The gear-shift fork of a drill needs a rod to guide it. Heights are from the floor of the rod's lower guide.

- The lower guide is a blind 8 mm reamed hole from 0 to 23 mm. The upper one is an 8 mm through hole from 69.5 to 81.5 mm. A fan turns just above, from 90.5 mm.
- The fork has an 8 mm bore and is 9.53 mm thick. Its middle is at 28.5 mm in low gear and 14 mm higher in high gear.
- An M4 screw comes in from the side through thumb slide and fork, at the fork's mid-height, and must hold all three together.
- A sprung 3.5 mm ball, pressing with 7 to 14 N, points at the rod at 62.5 mm. It must hold both gears.

The rod lies in grease and moves by thumb. We build 1,500 drills a year, with one rod each.

Floor and fan settle the length. With 1 mm free at the bottom in low gear and 1 mm under the fan in high gear, 90.5 − 14 − 2 leaves 74.5 mm. Both guides then keep hold at each end of the shift: the upper one has 6 mm of rod in low gear, the lower one 8 mm in high gear.

Bright C45 bar of 7.938 mm runs in the 8 mm holes with 0.06 mm of play, so the outside needs no machining. It is blackened against rust.

Two round grooves, 14 mm apart and about 0.7 mm deep, take the ball. They go all the way round, so they are turned, and the rod's angle does not matter to the detent. An M4 thread goes straight through the rod at the fork's height; the side screw pulls thumb slide, fork and rod into one piece.

A flat 1 mm deep along the rod's lowest 24 mm lets grease out of the blind lower guide. Without it the rod is a piston there and can jam on the way down to low gear: grease creeps in under it in high gear, and then up to 14 mm × 49.5 mm² = 0.7 cm³ has to leave through a gap of 0.03 mm all round, too fine for a shift by thumb. In low gear the flat ends at 25 mm, 2 mm past the top of the guide and 1.5 mm short of the M4 thread. It is milled a quarter turn from the thread, so the rod stays round where the thumb tilts it against the guide.

The part in FreeCAD (millimetres):

```python
"""Selector rod, in low gear. The floor of its lower guide is at z = 189.5."""

import FreeCAD as App
import Part
from FreeCAD import Vector

EDGE = 0.4  # chamfer on turned pieces

DETENT_R, DETENT_DEEP = 2, 0.7
SHIFT = 14
ROD_D = 8
FORK_Z = 218
ROD_OUT = 7.938
ROD_START, ROD_END = 190.5, 265
ROD_DETENT = 252
ROD_HOLE = 4
FLAT_DEEP, FLAT_L = 1, 24  # lets grease out of the blind lower guide

rod = Part.makeCylinder(ROD_OUT / 2, ROD_END - ROD_START, Vector(0, 0, ROD_START))
rod = rod.makeChamfer(EDGE, [e for e in rod.Edges if isinstance(e.Curve, Part.Circle)])

detent_grooves = [
    Part.makeTorus(ROD_D / 2 + DETENT_R - DETENT_DEEP, DETENT_R, Vector(0, 0, z))
    for z in (ROD_DETENT, ROD_DETENT - SHIFT)
]

fork_hole = Part.makeCylinder(
    ROD_HOLE / 2, 2 * ROD_D, Vector(-ROD_D, 0, FORK_Z), Vector(1, 0, 0)
)

grease_flat = Part.makeBox(
    ROD_D, ROD_D, FLAT_L, Vector(-ROD_D / 2, ROD_OUT / 2 - FLAT_DEEP, ROD_START)
)

result = rod.cut(detent_grooves).cut(fork_hole).cut(grease_flat).removeSplitter()
Part.show(result)
```
